Raise a motor's power socket off its housing, so that the socket's back and its wires have room. Take the middle of the housing's seat as datum.

The seat is bare metal, 40.5 mm square with 3.5 mm corners. It has four M3 threads on a 29.4 mm square. The socket's flange is 38 mm square with holes on the same pattern. Its 28.6 mm barrel reaches 11.5 mm down from the flange and its solder cups 4 mm more. Long screws hold socket and pedestal together.

Three 2.1 mm leads drop into a slot 21 × 11 mm, centred 11 mm to the rear. An earth screw stands 10 mm to the front and must stay inside the seal. The socket's seat may be 35 mm up at most. Assume that somebody lifts the 6.2 kg motor by the socket, whose end is 22.7 mm above its flange's underside. IP65, metal contact for earthing; 20,000 pieces yearly.

At 24.2 mm high, the pedestal leaves about 9 mm between the solder cups and the housing, where the leads bend toward the slot and the earth lug lies.

It is a pressure die casting in A380, drafted 1° outside, with 3 mm walls at the foot and a 3 mm deck. Both ends are faced. The deck's opening is 29.5 mm at its throat, for the 28.6 mm barrel. Four corner columns carry the screws. Their holes are cored from both ends: 3.4 mm in the middle and about 4.5 mm at the mouths, so nothing is drilled.

The foot has a gasket recess 1.2 mm deep. The 0.9 mm rim round it bears on the bare seat, which gives the earth contact and limits the squeeze.

Lifting the motor sideways puts 61 N at about 47.5 mm above the seat. Over the 29.4 mm screw spacing that is 99 N, or 49 N in each of two M3 screws.

CAD program (CadQuery, mm):

```python
"""Pedestal."""

import math
import cadquery as cq

STOCK = 0.5
CLEARANCE = {2: 2.4, 2.5: 2.9, 3: 3.4, 4: 4.5, 5: 5.5}
RECESS = 1.2
RECESS_RIM = 0.9
RECESS_CORNER = 4.2
RECEPTACLE_HOLES = 29.4
PANEL_HOLE = 29.5
PEDESTAL_W, PEDESTAL_H, PEDESTAL_WALL, PEDESTAL_CORNER = 39, 24.2, 3, 3


def slope(degrees):
    return math.tan(math.radians(degrees))


def at(z):
    return cq.Workplane("XY", origin=(0, 0, z))


def rounded_square(side, corner):
    return cq.Sketch().rect(side, side).vertices().fillet(corner)


RECEPTACLE_SCREWS = [(i * RECEPTACLE_HOLES / 2, j * RECEPTACLE_HOLES / 2) for i, j in ((1, 1), (-1, 1), (-1, -1), (1, -1))]
PEDESTAL_FOOT = PEDESTAL_W + 2 * (PEDESTAL_H + 2 * STOCK) * slope(1)


def pedestal_recess():
    """The gasket's bed; the rim round it bears on bare metal of the housing."""
    return rounded_square(PEDESTAL_FOOT - 2 * RECESS_RIM, RECESS_CORNER)


def pedestal_casting():
    height, foot = PEDESTAL_H + 2 * STOCK, PEDESTAL_FOOT
    casting = at(-STOCK).placeSketch(rounded_square(foot, PEDESTAL_CORNER)).extrude(height, taper=1)

    # a cross-shaped room that leaves a pillar for the screw in each corner
    a = foot / 2 - PEDESTAL_WALL
    b = 1.2 * RECEPTACLE_HOLES / 2 - 14 / 2
    cross = [
        (a, -b), (a, b), (b, b), (b, a), (-b, a), (-b, b),
        (-a, b), (-a, -b), (-b, -b), (-b, -a), (b, -a), (b, -b),
    ]
    inner = cq.selectors.BoxSelector((-b - 0.1, -b - 0.1, -1), (b + 0.1, b + 0.1, 1))
    room = (
        cq.Sketch()
        .polygon(cross + cross[:1])
        .vertices(inner)
        .fillet(3.5)
        .reset()
        .vertices(">X or <X or >Y or <Y")
        .fillet(2)
        .reset()
    )
    core = (
        at(-STOCK)
        .placeSketch(room)
        .extrude(height - PEDESTAL_WALL - STOCK, taper=2.2)
        .faces(">Z")
        .edges()
        .fillet(0.8)
    )

    panel_hole = cq.Solid.makeCone(
        PANEL_HOLE / 2,
        PANEL_HOLE / 2 + 0.4,
        PEDESTAL_WALL + STOCK,
        pnt=cq.Vector(0, 0, height - PEDESTAL_WALL - 2 * STOCK),
    )

    # screw holes open from the middle towards both ends
    r = CLEARANCE[3] / 2
    middle = PEDESTAL_H / 2
    screw_hole = (
        cq.Workplane("XZ")
        .polyline([
            (0, middle - height / 2),
            (r + 0.55, middle - height / 2),
            (r, middle),
            (r + 0.55, middle + height / 2),
            (0, middle + height / 2),
        ])
        .close()
        .revolve(360, (0, 0), (0, 1))
        .val()
    )
    screw_holes = at(0).pushPoints(RECEPTACLE_SCREWS).eachpoint(lambda loc: screw_hole.moved(loc))

    return casting.cut(core).cut(panel_hole).cut(screw_holes)


pedestal = (
    pedestal_casting()
    .intersect(at(0).box(2 * PEDESTAL_W, 2 * PEDESTAL_W, PEDESTAL_H, centered=(True, True, False)))
    .cut(at(0).placeSketch(pedestal_recess()).extrude(RECESS))
)

result = pedestal
```
